The shaft carries one driven hip or knee of a clinic's walking exoskeleton and swings with the moving link through up to 155°. Measured from the link's mid-plane, the hub is 26 mm wide with a 23 mm bore, and a 20 × 37 × 9 mm ball bearing stands on either side with its near face at 18 mm. The inboard bearing stays on for good; the outboard one must slide off by hand, and is kept by a cap with an 11.9 mm spigot reaching in to 24.5 mm and an M5 screw reaching in to 17 mm. Inboard, a 6 × 2.5 mm magnet must show its face at 25.6 mm to a chip that hangs 1.2 mm below a circuit board at 28 mm, with its field undisturbed. Each bearing puts up to 6.2 kN on the shaft. We need 320 a year.

The magnet rules out ordinary steel, so the question is whether aluminium is strong enough. From bearing centre to hub face is 9.5 mm: 6.2 kN × 9.5 mm over 1,194 mm³ is 49 MPa, which 7075-T6 carries easily.

It is turned from bar, with both journals and the hub's seat cut in one chucking so that they share an axis. The middle is 23.05 mm across, for a shrink fit in the warmed hub, and runs out to 18 mm each way, where its ends are the shoulders for the bearings. The inboard journal is 20.006 mm, a light press. The outboard one is 19.986 mm, so its bearing slides.

Both ends have a 12 mm recess. Outboard it centres the cap's spigot over an M5 thread. Inboard it lets the chip hang inside the shaft's end, over a 6.1 mm pocket for the magnet.

The model, in CadQuery:

```python
"""Pivot shaft."""

import cadquery as cq

PITCH = {2.5: 0.45, 3: 0.5, 4: 0.7, 5: 0.8, 6: 1, 8: 1.25}
JOURNAL_FIT = 0.006
SHRINK_FIT = 0.05
GAP = 21
PLATE_T = 5
NOSE_RISE = 2
SKIN = GAP + PLATE_T
NOSE = SKIN + NOSE_RISE
PIVOT_D = 23
PIVOT_BOSS = 18
PIVOT_JOURNAL_D = 20
PIVOT_SEAT_W = 9
MAGNET_GAP = 2.4


def spin(profile, z=0):
    """Revolves a profile of (r, z) about Z, from the height z."""
    return cq.Workplane("XZ", origin=(0, 0, z)).polyline(profile).close().revolve(360, (0, 0), (0, 1))


def tapped(d, depth):
    core = d - PITCH[d]
    end = depth + 3 * PITCH[d]
    return [(0, 0), (d / 2, 0), (d / 2, -depth), (core / 2, -depth), (core / 2, -end), (0, -end - 0.182 * core)]


PIVOT_R = (PIVOT_D + SHRINK_FIT) / 2
PIVOT_JOURNAL_R = (PIVOT_JOURNAL_D + JOURNAL_FIT) / 2
PIVOT_END, PIVOT_FOOT, MAGNET_END, PIVOT_SPIGOT_D = PIVOT_BOSS + PIVOT_SEAT_W - 0.2, 0.6 - NOSE, MAGNET_GAP - NOSE, 12
PIVOT_SHAFT = [
    (0, MAGNET_END + 2.5),
    (3.05, MAGNET_END + 2.5),
    (3.05, MAGNET_END),
    (PIVOT_SPIGOT_D / 2, MAGNET_END),
    (PIVOT_SPIGOT_D / 2, PIVOT_FOOT),
    (PIVOT_JOURNAL_R - 0.5, PIVOT_FOOT),
    (PIVOT_JOURNAL_R, PIVOT_FOOT + 0.5),
    (PIVOT_JOURNAL_R, -PIVOT_BOSS),
    (PIVOT_R - 0.4, -PIVOT_BOSS),
    (PIVOT_R, -PIVOT_BOSS + 0.4),
    (PIVOT_R, PIVOT_BOSS - 0.4),
    (PIVOT_R - 0.4, PIVOT_BOSS),
    (PIVOT_JOURNAL_R - 0.01, PIVOT_BOSS),
    (PIVOT_JOURNAL_R - 0.01, PIVOT_END - 0.5),
    (PIVOT_JOURNAL_R - 0.5, PIVOT_END),
    (PIVOT_SPIGOT_D / 2, PIVOT_END),
    (PIVOT_SPIGOT_D / 2, PIVOT_END - 2.5),
    (0, PIVOT_END - 2.5),
]


def make_pivot_shaft():
    """Of aluminium, which leaves the field of the encoder's magnet alone."""
    return spin(PIVOT_SHAFT).cut(spin(tapped(5, 12), PIVOT_END))


result = make_pivot_shaft()
```
